A carbon tube braces two landing legs of a drone, and each of its ends needs a fitting. The tube is level, 16 mm outside with a 1 mm wall. Measure from the axis of the M4 bolt that holds the fitting to the leg: the tube's end face is 15 mm away, and an upright 3.2 mm hole through the tube is 21 mm away. The M4 bolt is level and square to the tube. At the leg it passes 4.5 mm holes in two ears with a 5.1 mm slot between them. The slot's floor is 8 mm behind the bolt, with 2.2 mm radii in its corners, and the ears reach 8 mm in front of the bolt. They lean 21° from the upright. Hard landings pull with 110 N, and the joint must hold even if an adhesive fails. We need 240 a year, for outdoor use.

This fitting is a socket at one end and a flat eye at the other. Most of it is round, so it is turned from 6061 aluminium bar, and the eye's flats are milled afterwards.

The socket is 16.2 mm in bore, 19 mm outside and 30 mm deep. Bonded over about 1,500 mm², the tube loads the adhesive with less than 0.1 MPa. An M3 bolt through the 3.2 mm cross hole holds the tube if the bond fails, and spot faces give its head and nut flat seats.

The eye is 5 mm thick for the 5.1 mm slot, and 12 mm wide. Beside the 4.5 mm bolt hole 37 mm² remain, so 110 N gives about 3 MPa. Its end is rounded and reaches 5 mm behind the bolt, which keeps it clear of the slot's floor at the 21° lean, and of the radii in the floor's corners. The lean brings the eye's square edges 5.2 mm toward the floor, and the bolt's play in the eye's hole and in the ears' allows 0.5 mm more. That leaves 2.3 mm, of which the radii take 2.2 mm. With a reach of 6 mm the edges would come 6.15 mm toward the floor, where the slot is 5.05 mm wide, and with the play to where it is only 4.76 mm, and the eye could wedge. Behind the bolt hole 2.75 mm remain, so 110 N shears 27.5 mm² with 4 MPa.

The flats run 10 mm forward, past the ears' 8 mm. From there to the socket's floor the bar stays solid.

CAD program (build123d, mm):

```python
"""Brace end. z along the brace from the bolt."""

from build123d import *

DOWN = (Align.CENTER, Align.CENTER, Align.MAX)
SIDES = (1, -1)
CLEAR = {3: 3.4, 4: 4.5, 5: 5.5}  # ISO 273 clearance holes
BOND = 0.2  # epoxy gap on a diameter
LEAD_IN = 0.4
BRACE_D = 16
SPOT_D = 6.5
EYE_T, EYE_R, EYE_NECK, BRACE_END_D, BRACE_END_L, BRACE_END_FLOOR = 5, 6, 10, 19, 45, 15
BRACE_CROSS_Z, BRACE_SPOT_DEPTH = 21, 0.6
EYE_REACH = 5  # behind the bolt, clear of the radii in the slot's corners


def blind(d, depth):
    """A hole from the current places, against their z."""
    Cylinder(d / 2, depth, align=DOWN, mode=Mode.SUBTRACT)


def half_section(points):
    """The section of a round piece, from radii and heights."""
    with BuildSketch(Plane.XZ) as section:
        with BuildLine():
            Polyline(*points, close=True)
        make_face()
    return section.sketch


CROSS_HOLE_D = 3.2
BRACE_END_SECTION = [(0, -EYE_REACH), (BRACE_END_D / 2, -EYE_REACH), (BRACE_END_D / 2, BRACE_END_L - 1), (BRACE_END_D / 2 - 0.5, BRACE_END_L),
                     ((BRACE_D + BOND) / 2 + LEAD_IN, BRACE_END_L), ((BRACE_D + BOND) / 2, BRACE_END_L - LEAD_IN), ((BRACE_D + BOND) / 2, BRACE_END_FLOOR), (0, BRACE_END_FLOOR)]

with BuildPart() as end:
    revolve(half_section(BRACE_END_SECTION), Axis.Z)
    with BuildSketch(Plane.XY.offset(EYE_NECK)):
        Circle(BRACE_END_D)
        Rectangle(2 * EYE_R, EYE_T, mode=Mode.SUBTRACT)
    extrude(amount=-EYE_NECK - EYE_R, mode=Mode.SUBTRACT)
    fillet(end.edges().filter_by(Axis.Y).group_by(Axis.Z)[0], EYE_R - 0.5)
    with Locations(Plane.XZ):
        Hole(CLEAR[4] / 2)
    with Locations(*[Plane((s * BRACE_END_D / 2, 0, BRACE_CROSS_Z), z_dir=(s, 0, 0)) for s in SIDES]):
        blind(SPOT_D, BRACE_SPOT_DEPTH)
        blind(CROSS_HOLE_D, BRACE_END_D / 2)

result = end.part
```
